On the highest point of a robotic mower sits a plastic cap with the satellite and mobile antennas right under it. The flat top of the cap shows the mark of its moulding and needs a coloured cover.

Datum: the mark, in the middle of the flat.

1. The flat is 80 mm wide and runs from 70 mm ahead to 69 behind. Its corners have a radius of 17 mm.
2. The mark is up to 9 mm across and may stand 0.7 mm high.
3. Two 5 mm holes, 47 mm ahead and 47 behind, go through the cap's 2.5 mm wall. Nothing may stick out below.
4. Radio signals must pass.
5. Hands press and pull here, and rain must not stand on it in one large pool.
6. The machine's height is limited, so the part should add less than 5 mm.

Sun all day; 1,500 a year.

Antennas below rule out metal, and the sun asks for a stable colour, so the pad is moulded in brown ASA.

It measures 74 x 133 mm, which leaves about 3 mm of the flat visible all round; an edge flush with the cap's would show every small misfit. Four shallow pillows, 3.2 mm thick at the crest and 1.8 between them, break up the surface. Water runs off each one forward and back, and leaves the hollows between them at both sides.

The pad is glued over its flat back, which takes a pull better than two small clips would. Two studs of 4.6 mm only locate it while the adhesive sets. They are 2.5 mm long and end flush with the cap's inside.

A round pocket in the middle of the back, 0.7 mm deep, makes room for the moulding mark, so the pad lies flat. The edges slope inward toward the top, so fingers find little to pull on.

The model, in build123d:

```python
"""Turret pad: four pillows, and two studs that locate it. Z = 0 is the cap's top; the mark lies at X = 0, Y = -207, and -Y is ahead."""

import math
from build123d import *

SCAR_D = 9
SCAR_H = 0.7
FRONT_WALL = 2.5
PAD_PLAN = [(37, -274, 14), (37, -141, 14)]
PILLOWS = 4
PAD_STUDS = (-254, -160)
RADIO_Y = -207


def slope(degrees):
    return math.tan(math.radians(degrees))


def both(half):
    """The left half's corners or places, and their mirror images."""
    return [*half, *[(-p[0], *p[1:]) for p in reversed(half)]]


def set_in(corners, inset, z=0):
    """For each corner (x, y, radius) of a counter-clockwise outline that is set in: its tip and radius, the ways in and out, and the turn."""
    points = [Vector(c[0], c[1], z) for c in corners]
    for k, corner in enumerate(corners):
        a, b = (points[k] - points[k - 1]).normalized(), (points[(k + 1) % len(points)] - points[k]).normalized()
        turn, na, nb = math.atan2(a.cross(b).Z, a.dot(b)), Vector(-a.Y, a.X), Vector(-b.Y, b.X)
        radius = max(corner[2] - math.copysign(1, turn) * inset, 0.5) if len(corner) > 2 and corner[2] else 0
        yield points[k] + (na + nb) * (inset / (1 + na.dot(nb))), radius, a, b, turn


def outline(corners, inset=0, z=0):
    """A face through corners (x, y, radius), set in by inset."""
    runs = []
    for tip, radius, a, b, turn in set_in(corners, inset, z):
        if radius:
            reach = radius * math.tan(abs(turn) / 2)
            runs.append((tip - a * reach, tip + (b - a).normalized() * radius * (1 / math.cos(turn / 2) - 1), tip + b * reach))
        else:
            runs.append((tip,))
    edges = []
    for before, run in zip([runs[-1], *runs], runs):
        edges.append(Edge.make_line(before[-1], run[0]))
        if len(run) == 3:
            edges.append(Edge.make_three_point_arc(*run))
    return Face(Wire(edges))


def tiers(corners, *levels):
    """A body of one outline, ruled through levels (z, inset)."""
    return Solid.make_loft([outline(corners, inset, z).outer_wire() for z, inset in levels], ruled=True)


def pin(x, y, tip, root, d, draft=0.0):
    """A round boss or core, d across at its tip and wider toward its root."""
    plane, length = Plane((x, y, tip), x_dir=(1, 0, 0), z_dir=(0, 0, math.copysign(1, root - tip))), abs(root - tip)
    return Solid.make_cone(d / 2, d / 2 + length * slope(draft), length, plane) if draft else Solid.make_cylinder(d / 2, length, plane)


(_, front, _), (_, back, _) = PAD_PLAN
step = (back - front) / PILLOWS
with BuildPart() as pad:
    with BuildSketch(Plane.YZ):
        with BuildLine():
            for k in range(PILLOWS):
                ThreePointArc((front + k * step, 1.8), (front + (k + 0.5) * step, 3.2), (front + (k + 1) * step, 1.8))
            Polyline((back, 1.8), (back, 0), (front, 0), (front, 1.8))
        make_face()
    extrude(amount=50, both=True)
    add(tiers(both(PAD_PLAN), (0, 0.1), (1.4, 0.2), (3.4, 2.5)), mode=Mode.INTERSECT)
    add([pin(0, y, -FRONT_WALL, 1, 4.6) for y in PAD_STUDS])
    add(pin(0, RADIO_Y, SCAR_H, -1, SCAR_D, 5), mode=Mode.SUBTRACT)

result = pad.part
```
